A collectors' walking figure is wound by a loose key. This is its stem; the flat grip is a separate plate, 1 mm thick, that needs 5 mm of hold at the far end. 20,000 a year.

The arbor ends in a 3 mm square with 0.4 mm corners, 7 long, with a pointed tip. It lies inside the body, behind a 7 mm hole in the side wall, so the user cannot see it. Measure from the inner end of that square, outward along the axis. The body wall is at about 9. From 22 to 49 the figure's arm hangs in front, and there the stem must stay within 2.5 mm of the axis. The grip has to turn beyond the arm.

Design for 200 N mm by hand. The key is on show beside the figure, so it should look bright and stay so.

The length follows from the arm. The grip may begin at 49 mm and needs 5 mm of hold, so the stem is 54 mm long.

It is cold headed from C10C wire, and nickel plated only after the grip is welded on, as the weld's heat would spoil the nickel and let the joint rust. The head is 5 mm across for the first 10 mm, which passes the 7 mm hole with 1 mm to spare all round. It then tapers to a 3.5 mm shank, well inside the room behind the arm. At 200 N mm the shank sees 16 × 200/(π × 3.5³) = 24 MPa in torsion.

The socket is 3.1 mm square and 7 mm deep, so it takes the whole winding square with 0.1 mm of play. About 0.5 mm of wall remains at its corners. Since the user works blind, the mouth is countersunk to 4.5 mm, and the arbor's tip finds its way in from over 1 mm aside.

At the far end a slot, 1 mm wide and 5 mm deep, takes the grip plate ready for welding.

The model, in build123d:

```python
"""Key stem. Its square socket has a countersunk mouth."""

import math
from build123d import *

KEY_SOCKET = 3.1
KEY_DEEP = 7
KEY_R = 0.4
KEY_LEAD = 0.7
KEY_D, KEY_HEAD, KEY_SHANK, KEY_L = 5, 10, 3.5, 54  # the bow turns outside the arm
BOW_T = 1
BOW_GRIP = 5


def outline(corners):
    """A face from corners (x, y) or (x, y, radius)."""
    points, ends = [Vector(c[0], c[1]) for c in corners], []
    for k, p in enumerate(points):
        radius = corners[k][2] if len(corners[k]) > 2 else 0
        a, b = (points[k - 1] - p).normalized(), (points[(k + 1) % len(points)] - p).normalized()
        half = math.radians(a.get_angle(b)) / 2
        ends.append((p + a * (radius / math.tan(half)), p + (a + b).normalized() * (radius / math.sin(half) - radius), p + b * (radius / math.tan(half))) if radius else (p, None, p))
    edges = []
    for (a, middle, b), (following, _, _) in zip(ends, ends[1:] + ends[:1]):
        edges += [Edge.make_three_point_arc(a, middle, b)] if middle else []
        edges += [Edge.make_line(b, following)] if (following - b).length > 1e-6 else []
    face = Face(Wire(edges))
    return face if face.normal_at().Z > 0 else -face


def pin(section):
    with BuildPart() as part:
        with BuildSketch(Plane.XZ):
            add(outline(section))
        revolve(axis=Axis.Z)
    return part.part


def slab(x0, x1, y0, y1, z0, z1):
    return Solid.make_box(x1 - x0, y1 - y0, z1 - z0, Plane((x0, y0, z0)))


KEY_MOUTH = KEY_SOCKET + 2 * KEY_LEAD
KEY_SECTION = [(0, KEY_LEAD), (KEY_SOCKET / 2, KEY_LEAD), (KEY_MOUTH / 2, 0), (KEY_D / 2, 0), (KEY_D / 2, KEY_HEAD), (KEY_SHANK / 2, KEY_HEAD + 2), (KEY_SHANK / 2, KEY_L - 0.3), (KEY_SHANK / 2 - 0.3, KEY_L), (0, KEY_L)]

with BuildPart() as stem:
    add(pin(KEY_SECTION))
    with BuildSketch():
        RectangleRounded(KEY_SOCKET, KEY_SOCKET, KEY_R)
    extrude(amount=KEY_DEEP, mode=Mode.SUBTRACT)
    add(slab(-KEY_D, KEY_D, -BOW_T / 2, BOW_T / 2, KEY_L - BOW_GRIP, KEY_L), mode=Mode.SUBTRACT)

result = stem.part
```
